The boiling chamber of a steam humidifier is taken out for descaling, so its one water connection must undo by hand tools and last for years. This part is the chamber's half of the connection.

Radii are from the chamber's axis, heights from its underside.

- Chamber wall: stainless, 0.9 mm thick, inner radius 81 mm. The connection points straight outwards at height 17.
- Union: G1/2 nut, whose rear edge reaches back to radius 90.1. Its flat washer, 18.5 mm outside and 14 mm inside, seats at radius 97.5.
- The pipe beyond has a 13.9 mm bore, and the chamber drains through it.
- Water up to 100 °C with scale, 0.02 bar; the torque of the nut at each service.
- Quantity: 1,500 a year.

I turn it from 304 bar, the same family as the chamber, so that it welds to the thin wall and resists hot water.

It is 18 mm long. Seated with its face at radius 97.5, it passes through the wall and stands 1.5 mm proud inside. The outer 9 mm carries the G1/2 thread, of which the nut covers 7.4 mm, about four turns. The rest is a plain 18 mm neck. That is below the thread's 18.6 mm root, so the threading tool runs out freely, and it leaves 6.6 mm outside the wall for the weld.

The bore is 14 mm, no narrower than the pipe. The neck's wall is then 2 mm. A 1.2 mm chamfer starts the nut and leaves a flat ring from 14 to 18.6 mm, which matches the washer.

The model, in CadQuery:

```python
"""Coupling. Its axis is z, which points outwards from the chamber at height 17; z = 0 is its inner end, at radius 79.5."""

import cadquery as cq

G_HALF = 20.955
NECK_D = 18
COUPLING_BORE = 14
COUPLING_LENGTH = 18
COUPLING_THREAD = 9
COUPLING_CHAMFER = 1.2

start, r = COUPLING_LENGTH - COUPLING_THREAD, G_HALF / 2
coupling = (
    cq.Workplane("XY")
    .circle(NECK_D / 2)
    .extrude(start)
    .faces(">Z")
    .workplane()
    .circle(r)
    .extrude(COUPLING_THREAD)
    .faces(">Z")
    .edges()
    .chamfer(COUPLING_CHAMFER)
    .faces(">Z")
    .workplane()
    .hole(COUPLING_BORE)
)

result = coupling
```
